Two of these hold a steel fork on a pipette's ejector, one in front and one behind. Finger and thumb squeeze both and the fork slides off downward for soaking; pushed up again, it must latch by itself. Datum: the middle of the pin it turns on, y outward, z up.

The pin is 1.5 across and 18 long, in a lug 11 wide. The fork's sheet lies from y = −2.25 to −1.49 and has a window 4.2 wide from z = −10.5 to −7.1. A coil spring, 4 across with 0.5 wire, stands on the ejector at y = −1.75, z = 6.5; it gives 5 N at 5.15 long and 2.8 N more for each mm. The ejector stops the swing at 9 degrees. Squeezing should take under 8 N a side at z = 9, with wet gloves. The fork's own weight is the only steady load. 10,000 a year, autoclaved now and then.

A rocker does this with one moving part: pressing above the pin lifts a tooth below it. Acetal turns on the steel pin without grease and moulds well with two side pins for the eyes.

The tooth is 3 mm wide and reaches y = −2.2, almost through the sheet. Swung by 9 degrees its tip moves out 7.4 × sin 9° = 1.16 mm, and clears the sheet by nearly 0.5 mm, less 0.1 for play in the 1.7 mm eyes. Its underside slopes, so a rising fork pushes it aside and it snaps into the window.

A peg 2.7 mm thick centres the spring. At z = 9 the finger feels 5 × 6.5 / 9 = 3.6 N at first and under 6 N at the stop.

The face is up to 20 mm wide and 22.5 high, hollowed to a 1.6 mm wall so that most of it doesn't sink. The solid peg and tooth, and most of all the eyes where they join the sides, are thicker than the wall they stand on, so shallow dents can show in front of them; they mar the looks, not the latch. Seven grooves from the pin's height upward show where to press and hold a wet glove.

The part in CadQuery (millimetres):

```python
"""Lock. A rocker, origin on its pin, its face toward +y."""

import math
import cadquery as cq

DRAFT = 0.7
LOCK_SPRING_Z = 6.5
LOCK_EYE = 1.7
LOCK_EYE_X = 5.7
LOCK_INSIDE, LOCK_OUTSIDE, TOOTH_Z = 3.4, 5, -7.4  # from the pin


def slab(plane, points, half):
    """A polygon on the plane, extruded by half to both sides."""
    return cq.Workplane(plane).polyline(points).close().extrude(half, both=True)


def post(x, z, d, y0, y1, draft=DRAFT):
    """A boss along +Y, d across at y0, that widens toward y1."""
    length = y1 - y0
    top = d / 2 + length * math.tan(math.radians(draft))
    return cq.Workplane(obj=cq.Solid.makeCone(d / 2, top, length, cq.Vector(x, y0, z), cq.Vector(0, 1, 0)))


def shrunk(points, wall):
    """An anticlockwise polygon, moved inward by wall."""
    corners = [cq.Vector(*p) for p in points]
    normals = [cq.Vector(0, 0, 1).cross(b - a).normalized() for a, b in zip(corners, corners[1:] + corners[:1])]
    return [p + (m + n) * (wall / (1 + m.dot(n))) for p, m, n in zip(corners, normals[-1:] + normals, normals)]


def contour(points, y):
    """The closed line at depth y that runs straight through the points."""
    return cq.Wire.makePolygon([cq.Vector(p.x, y, p.y) for p in points], close=True)


LOCK_FACE = [(9.2, 11.7), (9.2, -0.6), (10, -1.6), (9.6, -7.5), (8.2, -10.8)]
LOCK_BACK = [(0.2, 13), (-1.45, 1.5), (-1.45, -8.5), (-0.8, -12)]  # edge of the cheeks (y, z)


def lock_plan(wall, y0, y1, taper):
    outline = LOCK_FACE[::-1] + [(-x, z) for x, z in LOCK_FACE]
    wires = [contour(shrunk(outline, wall + more), y) for y, more in ((y0, 0), (y1, taper))]
    return cq.Workplane(obj=cq.Solid.makeLoft(wires, True))


face, root = LOCK_OUTSIDE, LOCK_INSIDE + 0.4
lock = (
    lock_plan(0, -1.5, face, 0.7)
    .cut(slab("YZ", [(face, -8.2), (face - 1.3, -11), (face + 0.3, -11)], 11))
    .cut(lock_plan(1.5, -1.5, LOCK_INSIDE, 0.3))
)
for side in (-1, 1):  # eyes for the pin
    eye = [(LOCK_EYE_X, -1.45), (8.5, -1.45), (8.2, root), (LOCK_EYE_X - 0.07, root)]
    lock = lock.union(slab("XY", [(side * x, y) for x, y in eye], 2))
lock = lock.cut(slab("YZ", [*LOCK_BACK, (-3, -12), (-3, 13)], 11))

# tooth with its ramp
tooth = [(root, TOOTH_Z + 0.06), (-2.2, TOOTH_Z), (-2.2, TOOTH_Z - 0.4), (-1.1, -10.5), (root, -9.5)]
lock = lock.union(slab("YZ", tooth, 1.5))
lock = lock.union(post(0, LOCK_SPRING_Z, 2.7, 0.9, root))  # peg for the spring

# grip
grip = (
    cq.Workplane("YZ")
    .pushPoints([(face, k * 1.6) for k in range(7)])
    .polygon(4, 0.7 * math.sqrt(2))
    .extrude(11.4 / 2, both=True)
)
lock = lock.cut(grip)
lock = lock.cut(cq.Workplane("YZ").circle(LOCK_EYE / 2).extrude(11, both=True))

result = lock
```
